Needed: 120,000 a year of the last gear in a small drive that spins a wet mop pad at 160 rpm, with the shaft that carries the pad. Heights are along its axis, from the gear's lower face, up positive.

- Driven by an acetal pinion: 11 teeth, module 0.7, 20°, profile shift +0.3, axis 18.55 away, reduction 42 : 11. Another gear turns from 4.2 upward and overlaps it.
- Runs in two ball bearings, 8 x 16 x 5, at -0.8 to -5.8 and at -6.8 to -11.8.
- The pad's stem has a square socket, 5.9 wide, from -12.05 to -16.5. It must be held on axially and come off for repair.
- Torque 0.12 N m in use, 0.4 when the pad jams.
- Greased teeth, damp air below.

Torque has to pass from teeth to socket without slip, so gear, shaft and square end are one moulding. PA6 stands the shock of a jammed pad, and against an acetal pinion it wears less than acetal would.

The gear has 42 teeth with a shift of -0.3, which cancels the pinion's and keeps the 18.55 mm centres. It is 3.7 mm wide, 0.5 short of the gear above. A jam puts 0.4 / 0.0147 = 27 N on the teeth.

The shaft is 8.02 mm, a light press in the bearings, and a 10.4 mm collar rests on the upper inner ring only. Below them a 5.8 mm square drives the stem. In a jam it sees about 400 / (0.208 × 5.8³) = 10 MPa of shear. One 2.6 mm screw in its end holds the stem on and carries no torque.

A 4 mm bore from above and a recess in the web bring the web and the upper shaft down to about 2 mm, so the teeth shrink evenly. The lower shaft, with only the screw's pilot in it, keeps a 3 mm wall.

CAD program (CadQuery, mm):

```python
"""Output gear."""

import math
import cadquery as cq

DRAFT = 1
MID = 2.6  # thread-forming screws, which lock themselves
PILOT = {MID: 2.0}
MODULE = 0.7
FACE = 3.7
BACKLASH = 0.08
WHEEL_T = 42
SHIFT = 0.3
SHAFT_D, SHAFT_END, SQUARE, SQUARE_L, SQUARE_CORNERS = 8, -12, 5.8, 4.5, 7.4


def polar(r, degrees):
    return r * math.cos(math.radians(degrees)), r * math.sin(math.radians(degrees))


def turned(points):
    """A solid of revolution about the z axis, from (radius, height) points."""
    return cq.Workplane("XZ").polyline(points).close().revolve(360, (0, 0), (0, 1))


def teeth(count, shift=0):
    """Involute spur teeth, 20 degrees; one tooth points along +x."""
    pitch, pressure = MODULE * count / 2, math.radians(20)
    base, root = pitch * math.cos(pressure), pitch - MODULE * (1.25 - shift)
    tip = pitch + MODULE * (shift + 1)
    thick = MODULE * (math.pi / 2 + 2 * shift * math.tan(pressure)) - BACKLASH

    def half(r):
        angle = math.acos(min(base / r, 1))
        return math.degrees(thick / (2 * pitch) + math.tan(pressure) - pressure - math.tan(angle) + angle)

    middle = (base + tip) / 2
    profile = cq.Workplane("XY").moveTo(*polar(root, -half(root)))
    for k in range(count):
        mid = 360 * k / count
        if k:
            profile = profile.lineTo(*polar(root, mid - half(root)))
        profile = (
            profile.lineTo(*polar(base, mid - half(base)))
            .threePointArc(polar(middle, mid - half(middle)), polar(tip, mid - half(tip)))
            .lineTo(*polar(tip, mid + half(tip)))
            .threePointArc(polar(middle, mid + half(middle)), polar(base, mid + half(base)))
            .lineTo(*polar(root, mid + half(root)))
        )
    return profile.close()


def square_drive(root, end):
    """A square with turned corners, tapered at its tip."""
    r, lead = SQUARE_CORNERS / 2, 0.5 * math.tan(math.radians(35))
    square = cq.Workplane("XY", origin=(0, 0, root)).rect(SQUARE, SQUARE).extrude(end + 0.5 - root)
    tip = cq.Workplane("XY", origin=(0, 0, end + 0.5)).rect(SQUARE, SQUARE).extrude(-0.5, taper=35)
    corners = turned([(0, root), (r, root), (r, end + 0.5), (r - lead, end), (0, end)])
    return square.union(tip).intersect(corners)


def shaft(d, end):
    return turned([(0, -0.8), (d / 2, -0.8), (d / 2, end + 0.5), (SQUARE_CORNERS / 2, end), (0, end)])


def web_recess(inner, outer, depth=2):
    return turned([(inner, FACE), (inner + 0.3, FACE - depth), (outer - 0.3, FACE - depth), (outer, FACE)])


d = SHAFT_D + 0.02

end = SHAFT_END - SQUARE_L
result = (
    teeth(WHEEL_T, -SHIFT)
    .extrude(FACE)
    .union(cq.Workplane("XY").circle(10.4 / 2).extrude(-0.8))  # bears on the inner ring
    .union(shaft(d, SHAFT_END))
    .union(square_drive(SHAFT_END, end))
    .cut(web_recess(4.5, 11.8))
    .cut(cq.Workplane("XY", origin=(0, 0, FACE)).circle(4 / 2).extrude(-7 - FACE, taper=DRAFT))
    .cut(cq.Workplane("XY", origin=(0, 0, end)).circle(PILOT[MID] / 2).extrude(-7 - end))
)
```
